- Foot of a hand-carried height gauge. It stands on a surface plate and holds an upright steel bar square to it. Datum: the plate and the bar's middle.
- The bar is 33 mm wide, measured towards the scriber, and 10 mm thick. It starts 10 mm above the plate and has a tapped M6 hole through its thickness at 40 mm.
- The scriber's point stands 141 mm from the bar's middle. 20 N pressed down on it must not tip the gauge.
- The scriber's tail passes 33 mm from the bar's middle. The slider comes down to 67 mm above the plate.
- Sole flat to 0.005 mm, with no hand scraping. It covers 220 x 140 mm at most.
- The gauge may weigh 8 kg; everything but the base weighs 2.6 kg.
- One hand grips the base to carry and push it, among dust and oil.
- 2,000 a year.

Tipping decides the weight and where it lies. The sole starts level with the bar's edge, 16.5 mm from its middle, so 20 N tips with 20 x 0.1245 = 2.5 N·m. A grey iron casting, 193.5 x 120 mm at the sole, weighs about 4 kg with its centre some 90 mm behind that edge: 4 x 9.81 x 0.09 = 3.5 N·m.

The cored hollow saves about 2 kg. Solid, the base would take the gauge past 8 kg. The hollow also leaves a rim as the sole, so there is less to grind.

The sides draw in to a 66 mm grip. The sand mould parts on the lengthwise middle plane, so this waist is no undercut.

The bar's slot is 10.2 mm wide and open at the nose. An M6 bolt through 4 mm of iron draws the bar against one flank, and epoxy fills the 0.2 mm behind. That flank and the slot's end, which the bar's edge meets, are ground in one setting with the sole, which makes the bar square without scraping.

CAD program (build123d, mm):

```python
"""Base."""

from math import radians, tan
from build123d import *

BASE_H, BASE_EDGE = 58, 2
BASE_ROWS = [
    (18, 29, (8, 45), (31, 60), 117),
    (20, 25.5, (9, 35), (35, 52), 121.5),
    (24, 21.5, (11, 25.5), (40, 43), 127),
    (31, 17.5, (13, 18), (45, 35.5), 132),
    (40, 15.5, (14, 15.5), (48, 33), 134),
    (48, 16.5, (14, 16.5), (48, 35), 134),
    (53, 19, (14, 19), (48, 39), 134),
]
NOSE_BACK = BASE_ROWS[0][1]  # the rear cheek stands upright
NOTCH_W, RELIEF_H = 30, 8
SOLE_W, HOLLOW_X, HOLLOW_L, HOLLOW_W, HOLLOW_H = 14, 98, 112, 44, 46  # cored underside
BOLT_Z, BOLT_SEAT, BOLT_L = 40, 9, 16  # ISO 4762 M6; it screws into the beam and draws it onto the front cheek
BEAM_W = 33
BEAM_T = 10
BEAM_Z = 10
EDGE = BEAM_W / 2
BOND_LINE = 0.2  # epoxy between the beam and the rear cheek
DRAFT = 1
STANDING = (Align.CENTER, Align.CENTER, Align.MIN)


def base_plan(nose, neck, shoulder, heel):
    with BuildSketch() as plan:
        with BuildLine():
            front = Bezier(*[(x, -y) for x, y in ((-EDGE, nose), neck, neck, shoulder)])
            Line(front @ 1, (heel, -shoulder[1]))
            CenterArc((heel, 0), shoulder[1], -90, 180)
            Polyline((heel, shoulder[1]), shoulder, (-EDGE, NOSE_BACK), (-EDGE, -nose))
        make_face()
    return plan.sketch


def drafted(plane, ridge, reach=250):
    """All that lies under a roof which falls by the draft to both sides of the plane's y axis."""
    eaves = ridge - reach * tan(radians(DRAFT))
    with BuildPart() as room:
        with BuildSketch(plane):
            Polygon((-reach, -reach), (reach, -reach), (reach, eaves), (0, ridge), (-reach, eaves), align=None)
        extrude(amount=reach, both=True)
    return room.part


def base_body():
    """Foot, grip hollow and top."""
    with BuildPart() as body:
        for z, *row in BASE_ROWS:
            with BuildSketch(Plane.XY.offset(z)):
                add(base_plan(*row))
        loft()
        foot, top = body.faces().filter_by(Plane.XY).sort_by(Axis.Z)
        extrude(foot, BASE_ROWS[0][0])
        extrude(top, BASE_H + 1 - BASE_ROWS[-1][0])
        add(drafted(Plane.YZ, BASE_H + 0.1), mode=Mode.INTERSECT)  # draft on the top
        rim = [edge for edge in body.edges() if edge.center().Z > BASE_H - 1 and edge.center().X > 1 - EDGE and abs(edge.center().Y) > 1]
        fillet(rim, BASE_EDGE)
    return body.part


def base_hollow():
    """The room under the base, which leaves a rim as the sole"""
    _, _, _, (shoulder, half), heel = BASE_ROWS[0]
    half -= SOLE_W
    with BuildPart() as hollow:
        with BuildSketch():
            with BuildLine():
                side = [(heel, half), (shoulder + 5, half), (0, 22)]
                FilletPolyline(*side, (-5, 0), *[(x, -y) for x, y in side[::-1]], radius=6)
                CenterArc((heel, 0), half, -90, 180)
            make_face()
        extrude(amount=RELIEF_H, both=True)
        fillet(hollow.edges().group_by(Axis.Z)[-1], 3)
        with BuildSketch(), Locations((HOLLOW_X, 0)):
            SlotOverall(HOLLOW_L, HOLLOW_W)
        extrude(amount=HOLLOW_H)
        fillet(hollow.edges().group_by(Axis.Z)[-1], 6)
    return hollow.part


with BuildPart() as base:
    add(base_body())
    add(base_hollow(), mode=Mode.SUBTRACT)
    with BuildSketch(), Locations((-EDGE, 0)):
        RectangleRounded(2 * BEAM_W, NOTCH_W, 11)  # its inner end
    extrude(amount=BEAM_Z, mode=Mode.SUBTRACT)
    with Locations((0, BOND_LINE / 2)):
        Box(BEAM_W, BEAM_T + BOND_LINE, 3 * BASE_H, mode=Mode.SUBTRACT)
    with Locations(Plane.XZ.offset(BOLT_SEAT) * Pos(0, BOLT_Z)):
        Cylinder(11 / 2, 20, align=STANDING, mode=Mode.SUBTRACT)
        Hole(6.6 / 2, BOLT_L + 1)

result = base.part
```
